A card edge 27.6 mm wide and 1.6 mm thick, its top corners chamfered 1 mm, stands 10.6 mm out of an aluminium cover to take a socket; this part fills the gap round it and keeps its ±15 V contacts off the metal. Measured from the cover's outer top face and the card's centre, the cover has a central slot of 29.8 x 4.6 mm with 0.5 mm corner radii through its 1 mm wall, and the card widens to 42 mm at 5.2 mm below that face. We fit 2,000 a year into the covers from outside, before each cover is lowered blind over its card, and the part must guide the card in and stay put then and whenever the cover comes off for service, at 5 to 50 °C.

This frame must insulate and hold itself in a thin wall. PA6 insulates and bends without cracking; injection moulding forms frame and catches in one shot.

A 1 mm flange overlaps the slot by about 1 mm all round and leaves 9.6 mm of card for the socket. Below it, a 29.6 x 4.4 mm body enters the slot with 0.1 mm to spare on each side.

The rising card pushes the frame outwards, so a 12 mm barb on each long side catches under the wall, with 0.05 mm of play. Each side bends in 0.35 mm to pass the slot. Once a centred card is in, it has only 0.2 mm to bend, so the barbs stay locked.

Below, a 45° funnel accepts a card up to 0.9 mm off across its thickness; the card's chamfers guide its ends.

The mould parts in the card's plane, which frees the barbs. A slide forms the opening, with 0.6° of draft.

The model, in FreeCAD:

```python
"""Bezel."""

import math

import FreeCAD as App
import Part
from FreeCAD import Vector

DRAFT = 0.6
BOARD_T = 1.6
TONGUE_W = 27.6
BEZEL_L, BEZEL_T, BEZEL_BODY_L = 31.8, 1, 29.6
BEZEL_W, BEZEL_BODY_W, BEZEL_DEPTH, BEZEL_R, BEZEL_PLAY, BEZEL_FUNNEL = 6.4, 4.4, 2.8, 0.5, 0.2, 0.7
BARB_L, BARB_H, BARB_Z = 12, 0.45, -1.05


def prism_x(points, length):
    """Extrude a (y, z) profile along X, centred on the YZ plane."""
    pts = [Vector(-length / 2, y, z) for y, z in points]
    return Part.Face(Part.makePolygon(pts + pts[:1])).extrude(Vector(length, 0, 0))


def trapezoid(bottom, top, z0, z1):
    """Points of a symmetric trapezoid, from its half widths at z0 and z1."""
    return [(-bottom, z0), (bottom, z0), (top, z1), (-top, z1)]


def bezel_slot():
    half_l = TONGUE_W / 2 + BEZEL_PLAY
    half_w = BOARD_T / 2 + BEZEL_PLAY
    inset = (BEZEL_DEPTH + BEZEL_T) * math.tan(math.radians(DRAFT))
    # the drafted slot is where its two tapered profiles cross
    across = prism_x(trapezoid(half_w, half_w - inset, -BEZEL_DEPTH, BEZEL_T), 2 * half_l + 2)
    along = prism_x(trapezoid(half_l, half_l - inset, -BEZEL_DEPTH, BEZEL_T), 2 * half_w + 2)
    along.rotate(Vector(0, 0, 0), Vector(0, 0, 1), 90)
    slot = across.common(along)
    mouth = half_w + BEZEL_FUNNEL
    funnel = prism_x(trapezoid(mouth, mouth - BEZEL_T, -BEZEL_DEPTH, -BEZEL_DEPTH + BEZEL_T), 2 * half_l)  # finds the tongue
    return slot.fuse(funnel).removeSplitter()


wall = BEZEL_BODY_W / 2
flange = Part.makeBox(BEZEL_L, BEZEL_W, BEZEL_T, Vector(-BEZEL_L / 2, -BEZEL_W / 2, 0))
body = Part.makeBox(BEZEL_BODY_L, BEZEL_BODY_W, BEZEL_DEPTH, Vector(-BEZEL_BODY_L / 2, -wall, -BEZEL_DEPTH))
body = body.makeFillet(BEZEL_R, [e for e in body.Edges if e.BoundBox.ZLength > BEZEL_DEPTH / 2])
barb = prism_x(trapezoid(wall, wall + BARB_H, -BEZEL_DEPTH, BARB_Z), BARB_L)
bezel = flange.multiFuse([body, barb]).removeSplitter()
bezel = bezel.cut(bezel_slot()).removeSplitter()

result = bezel
Part.show(result)
```
